Please design the filling between the two cheeks of a boom column. It ties them together, and it should weigh at least 50 kg, because the machine needs mass behind its front axle.

The cheeks' inner faces stand at y = ±60. With x forward from the front axle and z up from the ground:
- it stands on the deck, z = 340;
- steering parts turn within 40 mm of an upright axis at x = −912;
- the lift cylinder needs everything ahead of x = −700;
- an upright web plate has its rear face at x = −785, from z = 545 to 1020;
- a 7 mm cord enters through that web at z = 905 and climbs behind it with bends of 25 mm radius;
- the boom swings down to z = 1091 at x = −862, and its underside slopes on down toward the front, to 1069 at x = −815 and 1055 at x = −785.

It is never taken out. Yearly need: 150.

Mass is wanted where there is room for it, so the core is solid: one profile flame cut from 120 mm S355 plate, as thick as the gap between the cheeks. A stack of thinner plates would need more cutting and welding for the same weight.

The foot is 150 mm long, from x = −862 to −712. That leaves 10 mm to the turning steering parts and 12 mm to the cylinder's room. Above z = 530 the front steps back to −785, where the web plate lies against it. From z = 870 it steps back another 30 mm and leaves a shaft for the cord. The top is at z = 1020, 49 mm under the boom at its front edge, where the boom comes closest.

The side area is about 61,700 mm², so it weighs 61,700 × 120 × 7.85 × 10⁻⁶ = 58 kg. Inner corners have a 10 mm radius.

The part in OpenSCAD (millimetres):

```openscad
// Column core. x is forward from the front axle, y is height above the ground, and z runs across from one cheek's inner face to the other's.

$fn = 96;

DECK_Z = 325;
DECK_T = 15;
STEP_X = -700;
DECK_TOP = DECK_Z + DECK_T;
COLUMN_Y = 60;
WEB_X = -785;
STEER_X = -912;

function unit(v) = v / norm(v);

// Points round a square corner p, between the directions back and on along its sides
function rounded(p, back, on, radius) =
    radius == 0 ? [p] :
    [for (k = [0 : $fn / 4])
        let (a = 360 * k / $fn)
        p + radius * ((1 - sin(a)) * back + (1 - cos(a)) * on)];

// A face through square corners [x, y] or [x, y, radius].
module outline(corners) {
    n = len(corners);
    points = [for (c = corners) [c[0], c[1]]];
    polygon([
        for (k = [0 : n - 1])
            let (
                p = points[k],
                back = unit(points[(k + n - 1) % n] - p),
                on = unit(points[(k + 1) % n] - p),
                radius = len(corners[k]) > 2 ? corners[k][2] : 0
            )
            each rounded(p, back, on, radius)
    ]);
}

// The column's spine between the cheeks, solid so that it is ballast too; the tiller's cord runs up its step
rear = STEER_X + 50;
foot = STEP_X - 12;
step = WEB_X - 30;

linear_extrude(height = 2 * COLUMN_Y)
    outline([
        [rear, DECK_TOP],
        [foot, DECK_TOP],
        [foot, 530, 10],
        [WEB_X, 530, 10],
        [WEB_X, 870],
        [step, 870, 10],
        [step, 1020, 10],
        [rear, 1020, 10]
    ]);
```
